This piece turns on a robot's base and carries its arm. Datum: turning axis at floor level; x forward, y left, z up; mm.

- Two reducers seat at (0, 0, 298) facing down and (180, −17, 400) facing right: spigot 138, flange 174, ten M8 on 156 at 30° pitch, gap rearward. Input wheels are 134 across.
- Their motors stand 100 behind, on faces z 344 (up) and y 29 (left): pilot 95, four M8 on 130. Pinions are 74 across.
- On the axis: 42 tube, seal 55 × 7.
- Peak torque is 900 N m per axis.
- Arm buffers, 52 long: radius 104 about the second axis, y −42, at 210° and 265° from forward through up; 26 kN.
- Stop dog: underside z 228, M8 at (116, ±22); 20 kN, sideways, 22 below the underside.
- Cable riser: two M5 on 63, z 341. Hose clamp: M8 at (173, 10, 284), facing down.
- Cable bracket: M5 at (−23, 50, 341) and (3, 50, 341). Earth screw: M5 at (−30, 33, 341).
- Zeroing gauges: for the turning axis, a seat under z 228 on two M4, 19 apart, at radius 148 and 45° left of forward; for the second axis, an 8 mm port at (180, −10, 504), facing right.
- Gears run in oil.
- Base: rim at z 226; inside the bell a boss about 155 across rises to z 249. The lower reducer's oil drains through the base.
- 400 a year, light.

Two gear rooms at right angles, motor faces and stops all have to sit in one stiff body. I sand-cast it in A356, which keeps it light, and mill the seats. The pattern parts along the upright middle plane, with 1.2° of draft.

A bell 272 mm across holds the lower reducer and a drum 178 mm across the upper one. A web about 39 mm thick joins them. Each reducer room is bored to 138, which leaves 2 mm round the wheel. The pinion rooms are 80 across and leave 3 mm.

Because the rooms hold oil, each motor face has an O-ring groove, and there are plugged ports: filler and level for the lower room, filler and drain for the upper one. The lower room drains through the base. Reducer threads are 15 deep, nearly twice the screw's diameter, as aluminium needs.

The arm's buffers stand on a cast wedge below the drum. The steel dog is let 16 mm into the underside, so the pocket's walls take its 20 kN and spare the screws the shear. The screws still hold the dog against tipping: 20 kN × 30 mm, from the load to the middle of the wall, is 600 N m. Over the 56 mm from the foot's edge to the far screw that pulls with about 11 kN, half the proof load of an M8 of class 8.8. The web's top takes an M12 lifting eye.

The part in CadQuery (millimetres):

```python
"""Rotating column."""

import math
import cadquery as cq

WAYS = {"+X": (1, 0, 0), "-X": (-1, 0, 0), "+Y": (0, 1, 0), "-Y": (0, -1, 0), "+Z": (0, 0, 1), "-Z": (0, 0, -1)}


class Holes:
    def __init__(self, places, d, depth):
        self.places = places  # each place lies in a mouth, its z pointing out of the metal
        self.d = d
        self.depth = depth


class Buffer:
    def __init__(self, height, width, length, radius):
        self.height = height  # along the axis
        self.width = width  # along the radius
        self.length = length  # along its stroke
        self.radius = radius  # from the axis


def frame(origin, z="+Z", x=None):
    """A place whose z and x axes point the ways given."""
    x = x or ("+Y" if z in ("+X", "-X") else "+X")
    return cq.Location(cq.Plane(origin, WAYS.get(x, x), WAYS.get(z, z)))


def shift(x, y, z=0):
    return cq.Location((x, y, z))


def spin(angle):
    return cq.Location((0, 0, 0), (0, 0, 1), angle)


def position(at):
    return at.toTuple()[0]


def lift(at, z):
    return at * shift(0, 0, z)


def polar(r, angle):
    return r * math.cos(math.radians(angle)), r * math.sin(math.radians(angle))


def spaced(count, start=0):
    return tuple(start + 360 * k / count for k in range(count))


def spots(at, points):
    return [at * shift(u, v) for u, v in points]


def circle_of(at, pcd, angles):
    return spots(at, [polar(pcd / 2, a) for a in angles])


def corners(w, h, r=0, u=0, v=0):
    return [(u - w / 2, v - h / 2, r), (u + w / 2, v - h / 2, r), (u + w / 2, v + h / 2, r), (u - w / 2, v + h / 2, r)]


def turned(point, angle):
    return polar(math.hypot(*point), angle + math.degrees(math.atan2(point[1], point[0])))


def wedge(buffer, middle, half, rise=0):
    """Outline of a stop between two buffers that stand half to each side of the angle middle; rise: from the parting to their middle."""
    beside = buffer.length / 2 - rise * math.tan(math.radians(DRAFT))
    return [turned((buffer.radius + out * buffer.width / 2, -side * beside), middle + side * half) for side, out in ((-1, -1), (-1, 1), (1, 1), (1, -1))]


def buffer_seats(at, buffer, middle, half):
    """The two drafted faces of such a stop."""
    c, s = polar(1, DRAFT)
    return [at * spin(middle + side * half) * frame((buffer.radius, -side * buffer.length / 2, 0), (0, side * c, s), (0, -side * s, c)) for side in (-1, 1)]


def buffer_threads(buffer, seats, depth=13):
    return Holes([seat * shift(side * (buffer.height / 2 - 7), 0) for seat in seats for side in (-1, 1)], 5, depth)


def raised(holes, z):
    return [lift(p, z) for p in holes.places]


SHOULDER_X = 180
SHOULDER_Z = 400
LIMITS = {"A1": (-155, 155), "A2": (-90, 155), "A3": (-200, 80), "A4": (-165, 165), "A5": (-140, 140)}  # degrees; A1 is the column's turning axis, A2 the second axis, on which the arm swings
PITCH = {3: 0.5, 4: 0.7, 5: 0.8, 6: 1, 8: 1.25, 10: 1.5, 12: 1.75, 16: 1.5}  # by thread size; M16 is a fine thread
DRAFT = 1.2
STOCK = 3
LEAD = 0.5
OVERRUN = 1
GROOVE_W = 2.7
GROOVE_DEPTH = 1.6
MOTOR_PILOT, MOTOR_PCD, MOTOR_SCREW = 95, 130, 8
REDUCER_PCD, REDUCER_ANGLES, REDUCER_SCREW, REDUCER_SPIGOT = 156, spaced(12, 15)[1:-1], 8, 138


def case_threads(seat, depth):
    return Holes(circle_of(seat, REDUCER_PCD, REDUCER_ANGLES), REDUCER_SCREW, depth)


def motor_threads(seat, depth):
    return Holes(circle_of(seat, MOTOR_PCD, spaced(4, 45)), MOTOR_SCREW, depth)


MAIN_CENTRES = 2 * (65 + 35) / 2  # module and teeth of wheel and pinion


def stop_sector(axis, zero, lug):
    """Where a lug that stands at the angle zero never comes: the middle, and from there to each buffer."""
    low, high = LIMITS[axis]
    return zero + 180 + (low + high) / 2 * (1 if axis == "A3" else -1), 180 - (high - low) / 2 - OVERRUN - lug


COLUMN_Z, A1_SEAT_Z, A2_SEAT_Y, MAIN_GEAR_ROOM, MAIN_MOTOR_BACK = 228, 298, -17, 28, 46
A1_SEAT = frame((0, 0, A1_SEAT_Z), "-Z", "-X")
A2_SEAT = frame((SHOULDER_X, A2_SEAT_Y, SHOULDER_Z), "-Y", "-X")
A1_PAD, A2_PAD = (seat * cq.Location((MAIN_CENTRES, 0, -MAIN_MOTOR_BACK), (1, 0, 0), 180) for seat in (A1_SEAT, A2_SEAT))  # A2 motor behind the drum
DISC_R, DRUM_R, DRUM_Y, MOTOR_PAD = 136, 89, 33, 114
MOTOR_FIELDS = [corners(MOTOR_PAD + 10, MOTOR_PAD + more, 10) for more in (42, 8)]
BELL = [(0, 220), (DISC_R, 220), (DISC_R, 254, 7), (109, 263, 10), (101, 297, 20), (84, 330, 12), (66, 337, 20), (0, 340)]
PEDESTAL = [(0, 232), (56, 240, 8), (56, 335), (0, 335)]
WEB = [(27, 320), (27, 453, 14), (120, 453, 8), (126, 498, 6), (228, 498, 6), (234, 440), (202, 330), (200, 281, 4),
       (143, 281), (143, 305), (122, 305, 6), (112, 250), (80, 250), (80, 320)]
WEB_Y = (-13, 26)
COLUMN_LUGS = [(-108, -114, 22), (106, 124, 34)]  # x, tip y, width
BELL_ROOM = Holes([frame((0, 0, COLUMN_Z), "-Z")], 186, A1_SEAT_Z - COLUMN_Z)
GEAR_ROOMS = [Holes([seat], REDUCER_SPIGOT, MAIN_GEAR_ROOM) for seat in (A1_SEAT, A2_SEAT)]
MAIN_CASE_THREADS = [case_threads(seat, 15) for seat in (A1_SEAT, A2_SEAT)]
MOTOR_PILOTS = [Holes([pad], MOTOR_PILOT, 4) for pad in (A1_PAD, A2_PAD)]
MOTOR_GROOVES = [Holes([pad], 102, GROOVE_DEPTH) for pad in (A1_PAD, A2_PAD)]  # mean diameter of the O-ring
PINION_ROOMS = [Holes([pad], 80, 39) for pad in (A1_PAD, A2_PAD)]
MAIN_MOTOR_THREADS = [motor_threads(pad, 13) for pad in (A1_PAD, A2_PAD)]
A1_TUBE_D = 42
A1_TUBE_FLANGE = (72, 5)
A1_SEAL = Holes([lift(A1_SEAT, -MAIN_GEAR_ROOM)], 55, 7)
ROOF_HOLE = Holes(A1_SEAL.places, A1_TUBE_D + 2, 16)
OIL_PLUG_D = 10
OIL_PITCH = 1
OIL_SPOT = 16
EYE_SPOT = 32
A2_OIL = Holes(circle_of(frame((SHOULDER_X, DRUM_Y - 2, SHOULDER_Z), "+Y"), 116, (80, -80)), OIL_PLUG_D, 20)  # drain and filler
A1_FILL = Holes([frame((-12, -48, 336))], OIL_PLUG_D, 10)
A1_LEVEL = Holes([frame((42, -70, 320), "-Y")], OIL_PLUG_D, 10)  # the oil stands halfway up the teeth of wheel and pinion
LEVEL_WAY = Holes(A1_LEVEL.places, OIL_PLUG_D - OIL_PITCH, 26)
EYE_THREAD = Holes([frame((148, 8, 496))], 12, 24)  # for a lifting eye DIN 580 M12: shank 20.5, collar 30
A1_BUFFER = Buffer(30, 30, 24, 99)
DOG_FOOT = (44, 68, 16)
DOG = frame((A1_BUFFER.radius - A1_BUFFER.width / 2, 0, COLUMN_Z), "-Z")
DOG_POCKET = corners(DOG_FOOT[0] + 6, DOG_FOOT[1], 6, DOG_FOOT[0] / 2 - 3)
DOG_THREADS = Holes(spots(lift(DOG, -DOG_FOOT[2]), [(32, -22), (32, 22)]), 8, 19)
DOG_BOSS = corners(40, 24, 5, 110, 258)
A2_BUFFER, A2_LUG, A2_BUFFER_Y = Buffer(44, 28, 52, 104), 29, -42  # lug: degrees from its middle to the middle of the buffer that it meets
A2_SECTOR = stop_sector("A2", 90, A2_LUG)
A2_BUFFERS = buffer_seats(frame((SHOULDER_X, A2_BUFFER_Y, SHOULDER_Z), "-Y"), A2_BUFFER, *A2_SECTOR)
A2_BUFFER_THREADS = buffer_threads(A2_BUFFER, A2_BUFFERS)
A2_WEDGE = wedge(A2_BUFFER, *A2_SECTOR, -A2_BUFFER_Y)
A2_STOP = [*A2_WEDGE[:2], (-130, -76), (-130, -116), *A2_WEDGE[2:], polar(DRUM_R + 4, A2_SECTOR[0])]
A2_GAUGE_PORT = Holes([frame((SHOULDER_X, WEB_Y[0] + 3, SHOULDER_Z + A2_BUFFER.radius), "-Y")], 8, 14)  # for the zeroing gauge
A2_GAUGE_WAY = Holes([frame((SHOULDER_X, DRUM_Y, SHOULDER_Z + A2_BUFFER.radius), "+Y")], 24, 31)  # through the web to the gauge's seat
GAUGE_EAR = 22, 40, 9
COLUMN_CLAMP = Holes([frame((173, 10, 284), "-Z")], 8, 15)
BRACKET_W = 44
BRACKET_FOOT = 26
BRACKET_HOLES = [(-13, 0), (13, 0)]
BRACKET_HEEL = 9
COLUMN_BRACKET = frame((-10, 50, 341))
COLUMN_BRACKET_THREADS = Holes(spots(COLUMN_BRACKET, BRACKET_HOLES), 5, 9.5)
COLUMN_BRACKET_PAD, COLUMN_CLAMP_PAD = corners(60, 128, 10, 2, -35), corners(74, 52, 10, 3)
COLUMN_EARTH = Holes([COLUMN_BRACKET * shift(-20, -17)], 5, 9.5)
RISER = frame((0, 0, position(COLUMN_BRACKET)[2]))
RISER_PCD = 63  # outside the seat of the A1 shaft seal
RISER_THREADS = Holes(circle_of(RISER, RISER_PCD, (90, 270)), 5, 9)
GAUGE_ANGLE = 45
GAUGE = spin(GAUGE_ANGLE) * frame((148, 0, COLUMN_Z), "-Z")
GAUGE_HOLES = [(0, -9.5), (0, 9.5)]
GAUGE_THREADS = Holes(spots(GAUGE, GAUGE_HOLES), 4, 8)


def sketch(points):
    """An outline with its corners rounded, as a face on the XY plane."""
    if sum(a[0] * b[1] - b[0] * a[1] for a, b in zip(points, points[1:] + points[:1])) < 0:
        points = points[::-1]
    face = cq.Face.makeFromWires(cq.Wire.makePolygon([cq.Vector(p[0], p[1], 0) for p in points], close=True))
    for u, v, r in (p for p in points if len(p) > 2 and p[2]):
        corner = min(face.Vertices(), key=lambda c: (c.Center() - cq.Vector(u, v, 0)).Length)
        face = face.fillet2D(r, [corner])
    return face


def turn(profile, at=cq.Location()):
    """Revolves a profile of (radius, z) about the z axis of a place."""
    solid = cq.Workplane(obj=sketch(profile)).revolve(360, (0, 0, 0), (0, 1, 0)).val()
    return solid.moved(at * cq.Location((0, 0, 0), (1, 0, 0), 90))


def pad(points, at, height):
    return cq.Workplane(obj=sketch(points)).extrude(height).val().moved(at)


def drafted(points, at, *heights, edge=0):
    """An outline drawn out to one or both sides of the parting with the foundry's draft, its far edges rounded."""
    face = sketch(points)
    block = cq.Workplane()
    for h in heights:
        if h > 0:
            half = cq.Workplane(obj=face).extrude(h, taper=DRAFT).val()
        else:
            # sharp inner corners stay sharp on this side
            near = face.outerWire()
            far = near.offset2D(h * math.tan(math.radians(DRAFT)), "intersection")[0]
            half = cq.Solid.makeLoft([near, far.moved(shift(0, 0, h))])
        block = block.union(half)
        if edge:
            block = block.faces(">Z" if h > 0 else "<Z").edges().fillet(edge)
    return block.val().moved(at)


def blend(body, feature, r):
    """Joins a feature to the casting and fillets the corners where they meet."""
    old = cq.Compound.makeCompound(body.edges().vals() + feature.Edges())
    return (
        body.union(feature)
        .edges()
        .filter(lambda e: cq.Vertex.makeVertex(*e.positionAt(0.5).toTuple()).distance(old) > 1e-3)
        .fillet(r)
    )


def cut_at(body, tool, places):
    return body.cut(cq.Compound.makeCompound([tool.moved(p) for p in places]))


def drill(body, *sets):
    for h in sets:
        tool = cq.Workplane().circle(h.d / 2).extrude(-h.depth).val()
        body = cut_at(body, tool, h.places)
    return body


def bore(body, *sets):
    """Seats with a lead-in chamfer."""
    for h in sets:
        profile = [(0, 0), (h.d / 2 + LEAD, 0), (h.d / 2, -LEAD), (h.d / 2, -h.depth), (0, -h.depth)]
        body = cut_at(body, turn(profile), h.places)
    return body


def tap(body, *sets):
    """Blind threads, drilled two pitches deeper."""
    for h in sets:
        core, floor = (h.d - PITCH[h.d]) / 2, h.depth + 2 * PITCH[h.d]
        profile = [(0, 0), (h.d / 2, 0), (h.d / 2, -h.depth), (core, -h.depth), (core, -floor), (0, -floor)]
        body = cut_at(body, turn(profile), h.places)
    return body


def face_groove(body, *sets):
    for h in sets:
        body = cut_at(body, turn(corners(GROOVE_W, 2 * h.depth, 0, h.d / 2)), h.places)
    return body


def spot_face(body, holes, d, height=6):
    return drill(body, Holes(raised(holes, height), d, height))


def gauge_ear(port, inward):
    """The cast ear round a gauge port; the axis lies above (1) or below it (-1)."""
    x, y, z = position(port.places[0])
    return drafted(corners(*GAUGE_EAR, x, z + inward * (GAUGE_EAR[1] - GAUGE_EAR[0]) / 2), frame((0, 0, 0), "-Y"), -y, -y - port.depth)


def column_casting():
    parting = frame((0, 0, 0), "-Y")
    column = cq.Workplane(obj=turn(BELL, spin(180))).union(turn(PEDESTAL, shift(-MAIN_CENTRES, 0)))
    column = blend(column, drafted(WEB, parting, -WEB_Y[0], -WEB_Y[1], edge=3), 6)
    drum = [(0, STOCK), (DRUM_R - 0.5, STOCK), (DRUM_R, A2_SEAT_Y), (DRUM_R - 1, A2_SEAT_Y - DRUM_Y, 9), (0, A2_SEAT_Y - DRUM_Y)]
    column = blend(column, turn(drum, A2_SEAT), 6)
    column = (
        column
        .union(drafted(corners(MOTOR_PAD, MOTOR_PAD, 10, SHOULDER_X - MAIN_CENTRES, SHOULDER_Z), parting, 10, -position(A2_PAD)[1] - STOCK))
        .union(drafted(corners(MOTOR_PAD + 2, 24, 3, -MAIN_CENTRES, position(A1_PAD)[2] - 8), parting, MOTOR_PAD / 2, -MOTOR_PAD / 2))
        .union(drafted(A2_STOP, parting * shift(SHOULDER_X, SHOULDER_Z), A2_BUFFER.height / 2 - A2_BUFFER_Y))
        .union(drafted(DOG_BOSS, parting, DOG_FOOT[1] / 2, -DOG_FOOT[1] / 2, edge=3))
        .union(gauge_ear(A2_GAUGE_PORT, -1))
    )
    for x, tip, width in COLUMN_LUGS:
        column = blend(column, drafted(corners(width, 33, 5, x, COLUMN_Z + 8.5), parting, -tip, edge=2), 6)
    x, y, z = position(COLUMN_BRACKET)
    return column.union(drafted(corners(BRACKET_W + 22, 24, 3, x - 2, z - 8), parting, A1_TUBE_FLANGE[0] / 2 + 2, -y - BRACKET_FOOT + BRACKET_HEEL))


column = column_casting()
column = column.cut(cq.Workplane(origin=(0, 0, COLUMN_Z - 30)).box(800, 800, 30, centered=(True, True, False)))
for field, face in zip(MOTOR_FIELDS, (A1_PAD, A2_PAD)):
    column = column.cut(pad(field, face, 8))
column = column.cut(pad(COLUMN_BRACKET_PAD, COLUMN_BRACKET, 6))
column = column.cut(pad(COLUMN_CLAMP_PAD, COLUMN_CLAMP.places[0], 9))
column = spot_face(column, GEAR_ROOMS[1], 2 * DRUM_R + 1, STOCK + 0.5)
column = drill(column, BELL_ROOM, ROOF_HOLE, *PINION_ROOMS, A2_OIL, A1_FILL, A1_LEVEL, LEVEL_WAY)
column = bore(column, *GEAR_ROOMS, *MOTOR_PILOTS, A1_SEAL)
column = face_groove(column, *MOTOR_GROOVES)
for port in (A2_OIL, A1_FILL):
    column = spot_face(column, port, OIL_SPOT)
column = spot_face(column, A1_LEVEL, OIL_SPOT, 15)
column = spot_face(column, EYE_THREAD, EYE_SPOT)
column = column.cut(pad(DOG_POCKET, DOG, -DOG_FOOT[2]))
column = drill(column, A2_GAUGE_PORT, A2_GAUGE_WAY)
column = tap(column, *MAIN_CASE_THREADS, *MAIN_MOTOR_THREADS, EYE_THREAD, A2_BUFFER_THREADS, DOG_THREADS, COLUMN_CLAMP,
             COLUMN_BRACKET_THREADS, RISER_THREADS, COLUMN_EARTH, GAUGE_THREADS)

result = column
```
